A joint of a palletizing arm needs a body that holds its drive and hands the load on to the next link at a right angle. Measured from the joint's output face, the drive is a 155 mm cylinder up to 92 mm, held from above by twelve M8 screws on a 140 mm circle, then a 124 mm motor whose leads stand out at the back, and electronics 118 mm wide up to 235 mm that are reached by lifting a cover, whose four M4 screws stand 30 mm to either side and 73 mm toward the next link, and 71.5 mm to either side and 65 mm behind the axis; the next link meets a face 110 mm from the axis and 106 mm up, with a 40 mm spigot, eight M10 screws on a 74 mm circle, a 6 mm dowel 37 mm toward the output, and two cables of 7 and 4 mm. It bears 1000 N m of torque and 1040 N m of tilt, outdoors never; 240 are needed a year, and no tool may cost over USD 15,000.

A hollow body with a side branch would waste most of a billet, and a die for it would break the tool limit. So it is cast in sand from A356 round one core, then machined at port, seam and gear seat.

The neck is 170 mm outside, which leaves 7.5 mm round the drive; above 130 mm the body's walls are 7 mm. From the neck up to 112 mm the body is solid round the drive, 20 to 29 mm thick at the back, and thins from there to 130; the foundry has to feed or chill this back, or it will shrink into pores beside the gear seat. An 8 mm web at 92 mm takes the twelve screws. Its 126 mm bore passes the motor, and a 14 mm notch at the back passes the leads.

The port's wall is 18 mm thick, 1.8 times the M10 thread. At 25 kN a screw, friction holds 8 x 25 x 0.15 x 0.037 = 1.1 kN m. A 26 mm hole passes the cables.

The port's barrel reaches up to 191 mm, so the cover's seam has to lie at 197 there. Behind, it drops to 148, which leaves the electronics open to hand and screwdriver.

The part in FreeCAD (millimetres):

```python
"""Large housing."""

import math
import FreeCAD as App
import Part
from FreeCAD import Vector

PITCH = {3: 0.5, 4: 0.7, 5: 0.8, 6: 1, 8: 1.25, 10: 1.5, 12: 1.75, 16: 2}
CLEAR = {3: 3.4, 4: 4.5, 5: 5.5, 6: 6.6, 8: 9, 10: 11, 12: 13.5, 16: 17.5}
LEAD = 0.5  # lead-in chamfer


def ring(circle, count, start=0):
    return [(circle / 2 * math.cos(a), circle / 2 * math.sin(a)) for a in (math.radians(start + 360 * k / count) for k in range(count))]


HUB_WASHER = 3
SEAM_GAP = 1

# z runs from the output face to the cap, +y toward the side port
notch = (14, 12)
neck, back, corner, step, axis, port, wall = 170, 100, 62, 30, 106, 110, 7
seam = ((-55, 148), (66, 197))
cap_circle, cap_corner, cap_screw = 158.5, (71.5, 65), 4
gear, spline_h, cup_h = 155, 19, 38  # component set, size 45
cross_width, seal = 16, 8
pilot, way, bolt, bolt_circle, port_t, pin = 40, 26, 10, 74, 18, 6
web_bolt, web_circle, case, case_t, web_t = 8, 140, 124, 8, 8

body = neck + 4
hub_top = seal + cross_width  # top of the output bearing
floor = hub_top + HUB_WASHER  # underside of the flexspline
spline_z = floor + cup_h  # underside of the circular spline
gear_h = spline_z + spline_h
case_z = gear_h + case_t  # underside of the housing's web
web_z = case_z + web_t
bolts = ring(bolt_circle, 8, 22.5)
pin_at = [(0, bolt_circle / 2)]
places, spare = ring(web_circle, 16), (3, 4, 5, 12)  # the port's cables, the cap's bosses and the motor's leads take four places
web_bolts = [p for k, p in enumerate(places) if k not in spare]
across, along = math.sin(math.radians(22.5)), math.cos(math.radians(22.5))
cap_high = [(side * cap_circle / 2 * across, cap_circle / 2 * along) for side in (-1, 1)]
cap_low = [(side * cap_corner[0], -cap_corner[1]) for side in (-1, 1)]

CENTRE = [(0, 0)]
BASE = App.Placement()
# The face of a housing's side port, its normal outward.
port_plane = App.Placement(Vector(0, port, axis), App.Rotation(Vector(1, 0, 0), -90))


def rounds(points, d, z0, z1, plane=BASE):
    """Cylinders at points of a plane, from z0 to z1 along its normal."""
    return [
        Part.makeCylinder(d / 2, abs(z1 - z0), Vector(u, v, min(z0, z1))).transformed(plane.toMatrix())
        for u, v in points
    ]


def blind_taps(points, d, z0, z1):
    """Threads from z0 to z1, drilled three pitches deeper."""
    deeper = z1 + math.copysign(3 * PITCH[d], z1 - z0)
    return rounds(points, d, z0, z1) + rounds(points, d - PITCH[d], z0, deeper)


def slab(width, length, radius, z0, z1, at=(0, 0)):
    """A rectangle with round corners, from z0 to z1."""
    box = Part.makeBox(width, length, z1 - z0, Vector(at[0] - width / 2, at[1] - length / 2, z0))
    upright = [e for e in box.Edges if abs(e.Vertexes[0].Z - e.Vertexes[1].Z) > 1]
    return box.makeFillet(radius, upright)


def flared(r, z, wide_z, z1):
    """A cylinder of radius r up to z, widening to the radius body at wide_z."""
    stem = Part.makeCylinder(r, z)
    cone = Part.makeCone(r, body, wide_z - z, Vector(0, 0, z))
    rim = Part.makeCylinder(body, z1 - wide_z, Vector(0, 0, wide_z))
    return stem.multiFuse([cone, rim])


def body_outline(inset=0, z=0):
    """A housing's section: round toward the port, squarish with a crowned back away from it."""
    r, rear = body / 2 - inset, back - inset
    crown = 2.5 * body - inset
    c = corner - inset
    crown_y = crown - rear
    a = math.asin((r - c) / (crown - c))  # where the crown meets the corner's arc
    corner_y = crown_y - (crown - c) * math.cos(a)
    low_x, low_y = crown * math.sin(a), crown_y - crown * math.cos(a)
    half = (math.pi / 2 - a) / 2
    mid_x, mid_y = r - c + c * math.cos(half), corner_y - c * math.sin(half)

    def at(x, y):
        return Vector(x, y, z)

    curves = [
        Part.Arc(at(r, 0), at(0, r), at(-r, 0)),
        Part.LineSegment(at(-r, 0), at(-r, corner_y)),
        Part.Arc(at(-r, corner_y), at(-mid_x, mid_y), at(-low_x, low_y)),
        Part.Arc(at(-low_x, low_y), at(0, -rear), at(low_x, low_y)),
        Part.Arc(at(low_x, low_y), at(mid_x, mid_y), at(r, corner_y)),
        Part.LineSegment(at(r, corner_y), at(r, 0)),
    ]
    return Part.Face(Part.Wire([curve.toShape() for curve in curves]))


def seam_height(y):
    (y0, low), (y1, high) = seam
    return low + (high - low) * min(max((y - y0) / (y1 - y0), 0), 1)


def over_seam(to):
    """All between the cap's seam and the height to."""
    (y0, low), (y1, high) = seam
    outline = [(-body, low), (y0, low), (y1, high), (body, high), (body, to), (-body, to), (-body, low)]
    face = Part.Face(Part.makePolygon([Vector(-body, y, z) for y, z in outline]))
    return face.extrude(Vector(2 * body, 0, 0))


def housing_skin(z0, z1):
    """Neck, body and side port as one solid, from z0 to z1."""
    skin = body_outline(z=z0).extrude(Vector(0, 0, z1 - z0))
    rise = 0.6 * (body - neck / 2)
    skin = skin.common(flared(neck / 2, step - 3, step - 3 + rise / 2, z1))
    return skin.multiFuse(rounds(CENTRE, neck, -port, 0, port_plane)).removeSplitter()


def housing_room(z0, z1):
    """The hollow of a housing."""
    seat, web = gear / 2, case / 2 + 1
    inner = body / 2 - wall
    flare = web_z + web_bolt + 4
    room = body_outline(wall, web_z).extrude(Vector(0, 0, z1 - web_z))
    room = room.common(flared(inner - 0.5, flare, flare + neck / 2, z1))
    branch = rounds(CENTRE, neck - 2 * wall - 4, -port, -port_t, port_plane)[0]
    branch = branch.cut(rounds(CENTRE, body, 0, web_z + 2))  # low, for the cables' way to the port
    wide, deep = notch  # the motor's leads, bent up along its case, pass the web here
    room = room.multiFuse(
        [branch]
        + rounds(CENTRE, 2 * seat, z0, case_z)
        + rounds(CENTRE, 2 * web, z0, flare)
        + [slab(wide, 2 * deep, 3, case_z, web_z, at=(0, -case / 2))]
    ).removeSplitter()
    for points, side in ((cap_high, 1), (cap_low, -1)):  # bosses of the cap's screws
        foot = seam_height(side * body) - 5 * cap_screw
        room = room.cut(rounds(points, 3 * cap_screw + 1, foot, seam_height(side * body)))
    return room


def coupling_holes(plane):
    """Where a gear's output or a collar is bolted on: pilot bore, eight threads and a dowel hole."""
    lead_in = Part.makeCone(pilot / 2, pilot / 2 + LEAD, LEAD, Vector(0, 0, -LEAD))
    return (
        rounds(CENTRE, pilot, 0, -5, plane)
        + [lead_in.transformed(plane.toMatrix())]
        + rounds(CENTRE, way, 0, -port_t - 1, plane)
        + rounds(bolts, bolt, 0, -port_t - 0.5, plane)
        + rounds(pin_at, pin, 0, -port_t - 0.5, plane)
    )


top = seam[1][1] + 10
housing = housing_skin(SEAM_GAP, top)
housing = housing.cut(housing_room(0, top))
housing = housing.cut(over_seam(top))
housing = housing.cut(Part.makeCone(gear / 2 + 2, 0, gear / 2 + 2))  # lead-in for the gear
housing = housing.cut(rounds(web_bolts, CLEAR[web_bolt], case_z, web_z))
for hole in coupling_holes(port_plane):
    housing = housing.cut(hole)
for x, y in cap_high + cap_low:
    for hole in blind_taps([(x, y)], cap_screw, seam_height(y), seam_height(y) - 2.5 * cap_screw - 1):
        housing = housing.cut(hole)

result = housing.removeSplitter()
Part.show(result)
```
